- **What it is:** the load-bearing bone of a prosthetic little finger, between knuckle and middle joint.
- **Datum:** knuckle axis, finger straight; x to the tip, z to the back.
- **Joints:** 3 mm axles at x 0 and x 33. Each passes a tongue 7.5 mm wide that turns between this part's sides.
- **Drive:** two links pull on a 2 mm pressed pin, 10 mm long, at x 5.7, z −4.0, inside the part. Up to 1,020 N.
- **Coupling link:** 1.5 mm thick, runs lengthwise through the middle from above the knuckle axis to below the middle axis.
- **Open stop:** the drive housing offers a flat ledge at z −0.2, from x −6.5 rearward, 12.6 mm wide less the knuckle's 7.5 mm tongue, which runs back along its middle up to z 2.4 and leaves 2.55 mm free on each side as far as x −10.5, where it widens to 8.6 mm. With 50 N on the fingertip it must carry 880 N.
- **Travel:** 0 to 90°.
- **Room:** inside a cover 15 mm wide at the knuckle and 13.8 mm at the middle joint.
- **Need:** 120 a year.

Two tongues and a link have to pass through the part, so it becomes a channel: two 1.3 mm cheeks, 7.9 mm apart and 10.5 mm wide overall. It is milled from 7075, since printed nylon would not bear the stop's pressure.

Each cheek has a tail that reaches 8 mm behind the knuckle and is 4.4 mm deep. With the finger straight both tails rest on the ledge, over 1.5 mm of length: 880 N / (2 × 1.3 × 1.5) = 226 MPa. The push then bypasses the drive.

The crank pin is pressed into both cheeks. Inside its chamfered ends it fills 0.85 mm of each, so 1,020 N bears with 1,020 / (2 × 2 × 0.85) = 300 MPa.

A web 1.2 mm thick joins the cheeks between x 11 and x 15, under the link. Both ends of the channel stay open for the tongues. The web's ends have 1.7 mm corners, which a small end mill can cut.

The part in CadQuery (millimetres):

```python
"""Little finger frame."""

import math
import cadquery as cq

PRESS = 0.01
AXLE, PIN = 3, 2
CORNER = 1.7
LITTLE_LENGTH = 33
FRAME_INSIDE = 7.9
FRAME_WIDTH = 10.5
FRAME_R, FRAME_DEPTH, FRAME_WEB, WEB_START, WEB_SHARE = 3, 4.4, 1.2, 9.5, 0.46
FRAME_TAIL, FRAME_HUB, TAIL_RUN = (8, 4.2), 5, 7  # the extension stop; tail: reach behind the knuckle axle and height
CRANK = (7, -35)  # radius and angle with the finger open
HOUSING_TOP = -0.2


def polar(radius, angle, centre=(0, 0)):
    return centre[0] + radius * math.cos(math.radians(angle)), centre[1] + radius * math.sin(math.radians(angle))


def heading(a, b):
    return math.degrees(math.atan2(b[1] - a[1], b[0] - a[0]))


def belt(*pulleys):
    """The outline of a belt laid anticlockwise round circles (x, y, r); a negative r is a hollow, 0 a sharp corner."""
    runs = []
    for a, b in zip(pulleys, pulleys[1:] + pulleys[:1]):
        normal = heading(a, b) - math.degrees(math.acos((a[2] - b[2]) / math.dist(a[:2], b[:2])))
        runs.append((polar(a[2], normal, a), polar(b[2], normal, b)))
    outline = cq.Workplane("XZ").moveTo(*runs[0][0])
    for (_, end), (following, _) in zip(runs, runs[1:] + runs[:1]):
        outline = outline.lineTo(*end)
        if math.dist(end, following) > 1e-6:
            outline = outline.tangentArcPoint(following, relative=False)
    return outline.close()


def frame_profile(length):
    """With the finger straight, both tails lie on the housing's ledges and take a push on the pad past the drive."""
    crank, web_end, throat, (reach, height) = polar(*CRANK), round(WEB_SHARE * length), HOUSING_TOP - CORNER, FRAME_TAIL
    tail = [(TAIL_RUN, FRAME_R + 4, -4), (FRAME_R - reach, height - FRAME_R, FRAME_R), (-reach, HOUSING_TOP, 0),
            (-math.sqrt((FRAME_HUB + CORNER + 0.01) ** 2 - throat ** 2), throat, -CORNER)]
    return belt(*tail, (0, 0, FRAME_HUB), (*crank, 2.2), (10.6, -FRAME_DEPTH - 2.1, -2.1), (web_end, 4 - FRAME_DEPTH, 4), (length, 0, FRAME_R))


def make_finger_frame(length):
    channel = (
        cq.Workplane("XY")
        .workplane(offset=FRAME_WEB - FRAME_DEPTH)
        .rect(3 * length, FRAME_INSIDE)
        .extrude(10)
    )
    # both ends are open; a web stays under the coupling link
    openings = (
        cq.Workplane("XY")
        .pushPoints([(WEB_START + 1.5 - length / 2, 0), (round(WEB_SHARE * length) + length / 2, 0)])
        .rect(length, FRAME_INSIDE)
        .extrude(-10)
        .edges("|Z")
        .fillet(CORNER)
    )
    axles = cq.Workplane("XZ").pushPoints([(0, 0), (length, 0)]).circle(AXLE / 2).extrude(30, both=True)
    crank_pin = cq.Workplane("XZ").center(*polar(*CRANK)).circle((PIN - PRESS) / 2).extrude(30, both=True)
    return (
        frame_profile(length)
        .extrude(FRAME_WIDTH / 2, both=True)
        .cut(channel)
        .cut(openings)
        .cut(axles)
        .cut(crank_pin)
    )


result = make_finger_frame(LITTLE_LENGTH)
```
